Over the robot's battery we need one piece that holds the battery down and carries two circuit boards. Heights are from the chassis plate's top, plan positions from the robot's centre.

- Battery: 150 wide (x), 300 long, 7 kg, top at 35. Two foam strips, 20 × 180 at x ±60, lie on it and should be squeezed to 4.
- Boards: 136 × 96, centred at y ±54. Each has holes at (±63, ±43) and (±24, 0) from its centre, for M3 standoffs with 4.2 shanks.
- Chassis plate: M5 threads at (±91, ±60). Tips of other screws may come up at x ±91, y −90, 0 and 90.
- Coil springs of 26 diameter stand at (±107, ±107); motor drives begin at x ±102.

Allow for the battery bouncing with its own weight, 70 N. We build 50 a year.

This is a bridge over a box, so a hat section does it: one 5052-H32 sheet, 2 thick, laser-cut and bent four times at 2 mm inside radius. No welding or tooling is needed for 50 a year.

The web's underside stands at 39, which squeezes the foam to 4. The legs are 152 apart inside, 1 clear of the battery on each side. The flanges end at x ±99, short of the drives, and the piece is 210 long, enough for both boards.

The foam presses close to the legs: 35 N × 17 mm over a section of 140 mm³ is about 4 MPa, so 2 mm is ample.

Each flange has five 6 mm holes. Two take its own screws, and three clear the tips of the others. The four corners are cut off at 45°, which leaves about 3 to the springs. Twelve 4.2 holes in the web take the standoffs.

CAD program (CadQuery, mm):

```python
"""Electronics bridge. Holds the battery down and carries both boards."""

import cadquery as cq


def both(*points):
    """The points and their mirror images across x = 0."""
    return [(s * x, y) for x, y in points for s in (1, -1)]


def four(x, y):
    return [(x, y), (-x, y), (-x, -y), (x, -y)]


PLATE_Z = 265
PLATE_T = 6
PLATE_TOP = PLATE_Z + PLATE_T
BATTERY = (150, 300, 130)
BATTERY_Z = 176
PAD_GAP = 4
HAT_T, HAT_R, HAT_IN, HAT_OUT, HAT_L, HAT_CORNER = 2, 2, 76, 99, 210, 13  # of this bridge and of the battery tray, a deeper hat that hangs under the chassis plate; their corners are cut for the springs
BRIDGE_Z = BATTERY_Z + BATTERY[2] + PAD_GAP
TRAY_SCREWS, BRIDGE_SCREWS, HAT_HOLE = both((91, -90), (91, 0), (91, 90)), four(91, 60), 6
HAT_SCREWS = TRAY_SCREWS + BRIDGE_SCREWS  # each hat has both sets of holes, so that no screw's tip meets the other hat
BOARD = (136, 96)
BOARD_Y = 54
STANDOFF_D = 4.2
BOARD_HOLES = four(BOARD[0] / 2 - 5, BOARD[1] / 2 - 5) + both((24, 0))
STANDOFFS = [(x, y + s * BOARD_Y) for s in (1, -1) for x, y in BOARD_HOLES]


def edges_at(*points):
    """A test for edges whose centres lie at these (x, z), on either side of x = 0."""
    return lambda e: any(
        abs(abs(e.Center().x) - x) < 0.01 and abs(e.Center().z - z) < 0.01 for x, z in points
    )


def hat(rise):
    """A hat section along y; its web lies on z = 0."""
    wall = HAT_IN + HAT_T
    low, high = rise - HAT_T / 2, rise + HAT_T / 2
    outline = [
        (-HAT_OUT, low), (-HAT_IN, low), (-HAT_IN, 0), (HAT_IN, 0), (HAT_IN, low), (HAT_OUT, low),
        (HAT_OUT, high), (wall, high), (wall, HAT_T), (-wall, HAT_T), (-wall, high), (-HAT_OUT, high),
    ]
    piece = cq.Workplane("XZ").polyline(outline).close().extrude(HAT_L / 2, both=True)
    # square bends: inside radius, then outside radius
    piece = piece.edges("|Y").filter(edges_at((wall, high), (HAT_IN, 0))).fillet(HAT_R)
    piece = piece.edges("|Y").filter(edges_at((HAT_IN, low), (wall, HAT_T))).fillet(HAT_R + HAT_T)

    flanges = cq.Workplane("XY", origin=(0, 0, rise))
    holes = flanges.pushPoints(HAT_SCREWS).circle(HAT_HOLE / 2).extrude(HAT_T, both=True)
    corners = (
        flanges.pushPoints(four(HAT_OUT, HAT_L / 2))
        .polygon(4, 2 * HAT_CORNER)
        .extrude(HAT_T, both=True)
    )
    return piece.cut(holes).cut(corners)


BRIDGE_RISE = PLATE_TOP + HAT_T / 2 - BRIDGE_Z

standoff_holes = cq.Workplane("XY").pushPoints(STANDOFFS).circle(STANDOFF_D / 2).extrude(HAT_T)
bridge = hat(BRIDGE_RISE).cut(standoff_holes)

result = bridge
```
